- Carries a servo motor's rotor and drives a coupling: 0.95 N m peak, up to 6000 rpm.
- Datum: mounting face; positions in mm toward the rear.
- Coupling end: 8 h6, tip at -25, with a flat 1 mm deep and 20.5 mm long from the tip.
- Front bearing 8 x 22 x 7, from -0.8 to 6.2. It locates the shaft both ways, so its inner ring must be held at both faces.
- Rotor core: 10 mm bore, from 8.0 to 43.4, pushed on from the front; it must not slip.
- Rear bearing 6 x 17 x 6, from 47.6 to 53.6; its inner ring is 9.5 mm outside.
- Encoder hub: 6.02 mm bore, from 60.8; a radial M2.5 screw at 63.2 must fix its angle. Shaft end at 66.
- Loads at the tip: 88 N radially and 59 N axially.
- 120,000 a year.

Bending governs. At the circlip groove, 7.6 mm across, 88 N acts on a 24.2 mm lever and gives 49 MPa. C45 carries that in rotation with a notch factor of three. The shaft is turned from bar, its flats are milled and its fits ground.

Diameters fall from a collar toward both ends, so every piece slides on from its own side. The front bearing sits on 8.004 mm between a shoulder and the circlip.

The rotor seat is 9.99 mm at first and 10.02 mm over its last 15 mm. The core slides most of the way and is pressed only at the end, against the 11.6 mm collar. That short press holds tens of N m.

An 8.5 mm shoulder stops the rear bearing and stays inside its 9.5 mm inner ring. A rear flat, 0.5 mm deep and 5 mm long, gives the hub's screw a fixed angle.

CAD program (CadQuery, mm):

```python
"""Shaft."""

import cadquery as cq

LEAD_IN = 0.3
FRONT_BEARING, REAR_BEARING = (8, 22, 7), (6, 17, 6)  # bore, outside, width: 608 and 606
BEARING_FIT = 0.004  # k5 on the shaft, K7 in the flange
FRONT_BEARING_Z, REAR_BEARING_Z = -0.8, 47.6
SHOULDER_Z = FRONT_BEARING_Z + FRONT_BEARING[2]
CLIP_GROOVE_W = 0.9
CIRCLIP_D = 7.6  # groove for DIN 471, 8 x 0.8
SHAFT_D, SHAFT_OUT, TIP_CHAMFER = 8, 25, 0.5
FLAT_L, FLAT_DEPTH = 20.5, 1
CENTRE_D = 2
YOKE_SEAT_D, COLLAR_D, REAR_SHOULDER_D, REAR_SHOULDER_L = 10, 11.6, 8.5, 1.4
YOKE_PLAY, YOKE_FIT, YOKE_GRIP = 0.01, 0.02, 15  # the yoke slides on, and is pressed over the last length
MAGNETS = 3
MAGNET_L = 11
MAGNET_Z = 9.2
END_RING_T = 1.2
YOKE_Z, YOKE_L = MAGNET_Z - END_RING_T, MAGNETS * MAGNET_L + 2 * END_RING_T
SHAFT_END_Z, HUB_FLAT_L, HUB_FLAT_DEPTH = 66, 5, 0.5

GROUND = [(SHAFT_D, -SHAFT_OUT, FRONT_BEARING_Z - CLIP_GROOVE_W / 2), (SHAFT_D + BEARING_FIT, FRONT_BEARING_Z - CLIP_GROOVE_W / 2, SHOULDER_Z),
          (YOKE_SEAT_D - YOKE_PLAY, SHOULDER_Z, YOKE_Z + YOKE_L - YOKE_GRIP), (YOKE_SEAT_D + YOKE_FIT, YOKE_Z + YOKE_L - YOKE_GRIP, YOKE_Z + YOKE_L),
          (REAR_BEARING[0] + BEARING_FIT, REAR_BEARING_Z, SHAFT_END_Z)]


def shaft_profile():
    """Radius and z from the tip to the rear end."""
    end, front, guide, seat, rear = ([(d / 2, z0), (d / 2, z1)] for d, z0, z1 in GROUND)
    step_z = REAR_BEARING_Z - REAR_SHOULDER_L
    return [(SHAFT_D / 2 - TIP_CHAMFER, -SHAFT_OUT), (end[0][0], TIP_CHAMFER - SHAFT_OUT), end[1], *front,
            (YOKE_SEAT_D / 2 - LEAD_IN, SHOULDER_Z), (guide[0][0], SHOULDER_Z + 3 * LEAD_IN), guide[1], *seat, (COLLAR_D / 2, seat[1][1]),
            (COLLAR_D / 2, step_z), (REAR_SHOULDER_D / 2, step_z), (REAR_SHOULDER_D / 2, REAR_BEARING_Z), rear[0],
            (rear[0][0], SHAFT_END_Z - LEAD_IN), (REAR_BEARING[0] / 2 - LEAD_IN, SHAFT_END_Z)]


def make_shaft():
    centre = CENTRE_D / 2
    shaft = (
        cq.Workplane("XZ")
        .polyline([(0, centre - SHAFT_OUT), (centre, -SHAFT_OUT), *shaft_profile(), (centre, SHAFT_END_Z), (0, SHAFT_END_Z - centre)])
        .close()
        .revolve(360, (0, 0, 0), (0, 1, 0))
    )
    clip_groove = (
        cq.Workplane("XY", origin=(0, 0, FRONT_BEARING_Z - CLIP_GROOVE_W))
        .circle(SHAFT_D)
        .circle(CIRCLIP_D / 2)
        .extrude(CLIP_GROOVE_W)
    )
    flat = (
        cq.Workplane("XY", origin=(SHAFT_D / 2 - FLAT_DEPTH, 0, -SHAFT_OUT))
        .box(SHAFT_D, SHAFT_D, FLAT_L, centered=(False, True, False))
    )
    hub_flat = (
        cq.Workplane("XY", origin=(REAR_BEARING[0] / 2 - HUB_FLAT_DEPTH, 0, SHAFT_END_Z - HUB_FLAT_L))
        .box(SHAFT_D, SHAFT_D, HUB_FLAT_L, centered=(False, True, False))
    )
    return shaft.cut(clip_groove).cut(flat).cut(hub_flat)


result = make_shaft()
```
